Turning a pipette's dial must move the piston's rest position and drive the counter. This shaft does both. Heights are from the piston head's contact face, at rest and set to 20 µL, in mm.

- Travelling nut: M5 x 0.4, from 32.5 to 44.5; it cannot turn. The 1.8 mm piston sweeps 2.545 mm² x 0.4 = 1.02 µL a turn.
- Setting to 2 µL lowers the shaft by 7.2. Solid stops must meet half a turn past each end.
- Counter ring: hexagon hole 6.51 across flats, from 6.3 to 10.7, with an 8.2 mm funnel below. The shaft slides down 10 through it and enters it blind, from above, at assembly.
- Dial stem: 7 mm foot at 51.9 with a 3.15 mm square socket, 7.6 deep, held by an M2 x 6 screw on a 0.5 washer.
- Below the ring it runs in an 8 mm bore.
- Loads: 8 N along the axis, 350 N mm at the stops.
- 15 to 40 °C; 50,000 a year.

A fine thread, a sliding drive and two end stops have to share one slim shaft. It starts as 6.35 mm hexagon bar, so the flats that drive the counter ring are already there, with 0.16 mm of play. Stainless 303 resists corrosion and cuts cleanly enough for a 0.4 mm pitch.

- **Stops:** the hexagon ends at 32.3 mm and the stem seats at 51.9 mm. Between them are 19.6 mm: the 12 mm nut, 7.2 mm of setting and 0.2 mm, half a turn, at each end.
- **Thread:** a 4.4 mm relief, 1.6 mm long, lets the threading tool run out before the hexagon.
- **Square:** 3.2 mm, milled, a tight fit in the stem's socket. At 350 N mm it sees 350 / (0.208 × 3.2³) = 51 MPa, and nearer 60 with the tapped hole. It is 7.4 mm long, 0.2 mm less than the socket, so the screw clamps the stem on the shoulder.
- **Foot:** coned over 2.3 mm to a 4 mm end. It enters the ring from above, where there is no funnel, so it finds the 6.51 mm hole only if it is within 1.25 mm of centre. That is enough: 0.1 mm of play in the 12 mm nut swings the foot 0.1 × 38.5 / 12 = 0.32 mm, and side play of 0.15 mm at the nut and 0.1 mm at the ring brings this to 0.57 mm. A 5.6 mm end would allow only 0.45 mm and could land on the ring's rim.

CAD program (CadQuery, mm):

```python
"""Spindle. Hexagon foot with a lead-in, M5 x 0.4 metering thread, and a square spigot."""

import math

import cadquery as cq

PITCH = 0.4
TURNS = 18
SPARE_TURN = 0.5
SCREW_D, HEX_AF, SPIGOT_D, SQUARE, SPIGOT_L = 5, 6.35, 4.4, 3.2, 7.4
SETTING, OVERRUN = TURNS * PITCH, SPARE_TURN * PITCH  # the screw runs on past 20 and 2 µL to its stops
LEDGE = 89
SPINDLE = 44.5
NUT_H = 12
STEM = LEDGE + SETTING + OVERRUN
HEX_LEAD, HEX_LEAD_R = 2.8, 2  # finds the ring's plain hole from above; the cone leaves the corners 2.3 up
HEX_L, THREAD_END = LEDGE - NUT_H - OVERRUN - SPINDLE, STEM - SPINDLE  # along the spindle
RELIEF_D, RELIEF_L, TAP_D, TAP_L, TAP_DRILL, TAP_HOLE_L = 4.4, 1.6, 2, 6.5, 1.6, 8.5


def outline(*points, on="XZ"):
    """A face through points: (r, z) of a round piece, or a side view."""
    return cq.Workplane(on).polyline(points).close()


top, r, s = THREAD_END + SPIGOT_L, SCREW_D / 2, SPIGOT_D / 2

lead = outline(
    (HEX_LEAD_R, 0), (HEX_LEAD_R + 2, 0), (HEX_LEAD_R + 2, HEX_LEAD)
).revolve(360, (0, 0), (0, 1))

screw = outline(
    (0, HEX_L),
    (RELIEF_D / 2, HEX_L),
    (RELIEF_D / 2, HEX_L + RELIEF_L),
    (r, HEX_L + RELIEF_L),
    (r, THREAD_END - (r - s)),
    (s, THREAD_END),
    (s, top - 0.2),
    (s - 0.2, top),
    (TAP_D / 2, top),
    (TAP_D / 2, top - TAP_L),
    (TAP_DRILL / 2, top - TAP_L),
    (TAP_DRILL / 2, top - TAP_HOLE_L),
    (0, top - TAP_HOLE_L - 0.48),
).revolve(360, (0, 0), (0, 1))

around_square = (
    cq.Workplane("XY", origin=(0, 0, THREAD_END))
    .circle(r)
    .rect(SQUARE, SQUARE)
    .extrude(SPIGOT_L)
)

result = (
    cq.Workplane("XY")
    .polygon(6, HEX_AF / math.cos(math.pi / 6))
    .extrude(HEX_L)
    .cut(lead)
    .union(screw)
    .cut(around_square)
)
```
